Owners of a handheld probe want to write an asset number on it and read it from most sides. The place is the rear of a black nylon handle, a plain cylinder 19 mm in diameter, where the band from 85 to 98 mm behind the nose is free. The surface may warm to 100 °C and is handled with oily gloves, so nothing may stand up far enough to catch. One is needed for each of 2,000 probes a year.

Writing needs a pale surface on the black handle, so this is a blank strip of silver polyester film with its own adhesive. PET stands the warmth and the oil.

The strip is 10 mm wide, which leaves 3 mm of the free band for placing it by hand. It wraps 350° round the handle, so it is 58 mm long and can be read from almost any side. The ends stop 1.7 mm short of each other: an overlap would make a step for gloves to lift. At 0.1 mm thick, its edges hardly stand up.

A plain rectangle is all the steel-rule die has to cut.

The part in FreeCAD (millimetres):

```python
"""Label, as wound on the handle. x = 0 is its front edge, 87.5 mm behind the handle's nose."""

import FreeCAD as App
import Part
from FreeCAD import Vector

HANDLE_D = 19
LABEL_W = 10
LABEL_T, LABEL_WRAP = 0.1, 350

r_in = HANDLE_D / 2
r_out = r_in + LABEL_T

profile = Part.Face(Part.makePolygon([
    Vector(0, 0, -r_out),
    Vector(LABEL_W, 0, -r_out),
    Vector(LABEL_W, 0, -r_in),
    Vector(0, 0, -r_in),
    Vector(0, 0, -r_out),
]))
label = profile.revolve(Vector(0, 0, 0), Vector(1, 0, 0), LABEL_WRAP)

result = label
Part.show(result)
```
